Hydraulic oil tank: design the wrap that forms its front, top and rear. Flat sides and a floor, 12 mm above the tray, are welded into it later. The datum is the tank's centre on the tray.

It must hold at least 30 L, vented. It bolts to M8 threads 235 mm ahead of and behind the datum.

Openings: a 50 mm filler at the middle of the top; two 16 mm ports on the front's centre line, 45 and 110 mm up; a 50 mm return in the rear, 230 mm up and 60 mm to the right.

Room: a cover 393 mm above the tray, 128 mm to the left, the next tank 137 mm to the right, and a firewall 330 mm behind. The return filter needs 115 mm of that last space. One per machine, 400 a year.

The firewall less the filter leaves 215 mm behind the datum. I take 210 mm, so the tank is 420 mm long. It is 370 mm high under the cover and 245 mm wide between its neighbours. Inside the sheet and above the floor this holds about 34.8 L.

A single strip of 3 mm DC01 makes front, top and rear, so the top corners have no seams to leak. The tank is vented, so the sheet carries little more than the weight of the oil and the return filter.

The strip's ends turn outward as 40 mm feet with 9 mm holes, which saves separate brackets. The rear bolt is in reach from above. The front one is not: the port bosses, 30 mm across and 22 mm long, stand over it and end 3 mm short of its axis. It goes in beneath them, where 27 mm is free above the foot, and takes an open-ended spanner from the side. The foot bends have a 6 mm inside radius, twice the thickness. The top corners are rounder, 12 mm outside.

All openings are cut in the flat before folding, and each lies well clear of a bend. The two 16 mm holes locate the port bosses for welding.

The part in OpenSCAD (millimetres):

```openscad
// The oil tank's wrap: a plain tank shell, then its return opening.
//
// The origin is the tank's centre on the tray; X points to the rear, Y up and Z to the left.

$fn = 96;
eps = 0.01;

TANK = [420, 245, 370];
TANK_T = 3;
TANK_FEET = [[-235, 0], [235, 0]];
FILLER_BORE = 50;
RETURN_AT = [60, 230];
PORT_SEAT = 16;

TANK_PORTS = [for (z = [45, 110]) [-TANK[0] / 2, 0, z]];

// Points of a quarter arc about c, from angle a to angle b
function arc(c, r, a, b) =
    let (n = $fn / 4)
    [for (i = [0:n]) let (w = a + (b - a) * i / n) c + r * [cos(w), sin(w)]];

// Half of the bent sheet, from the middle of the top to the end of the foot and back
module half_sheet() {
    l = TANK[0];
    h = TANK[2];
    t = TANK_T;
    top = [l / 2 - 12, h - 12];
    foot = [l / 2 + 6, t + 6];
    polygon(concat(
        [[-eps, h]],
        arc(top, 12, 90, 0),
        arc(foot, 6, 180, 270),
        [[l / 2 + 40, t], [l / 2 + 40, 0]],
        arc(foot, 6 + t, 270, 180),
        arc(top, 12 - t, 0, 90),
        [[-eps, h - t]]
    ));
}

module shell() {
    linear_extrude(TANK[1], center = true) {
        half_sheet();
        mirror([1, 0]) half_sheet();
    }
}

module feet() {
    for (p = TANK_FEET)
        translate([p[0], -1, p[1]])
            rotate([-90, 0, 0])
                cylinder(d = 9, h = TANK_T + 2);
}

module filler() {
    translate([0, TANK[2] - 9, 0])
        rotate([-90, 0, 0])
            cylinder(d = FILLER_BORE, h = 9 + eps);
}

module ports() {
    for (p = TANK_PORTS)
        translate([p[0] - eps, p[2], 0])
            rotate([0, 90, 0])
                cylinder(d = PORT_SEAT, h = 9 + eps);
}

module make_fuel_shell() {
    difference() {
        shell();
        feet();
        filler();
        ports();
    }
}

module return_opening() {
    translate([TANK[0] / 2 - TANK_T - eps, RETURN_AT[1], -RETURN_AT[0]])
        rotate([0, 90, 0])
            cylinder(d = FILLER_BORE, h = TANK_T + 2 * eps);
}

difference() {
    make_fuel_shell();
    return_opening();
}
```
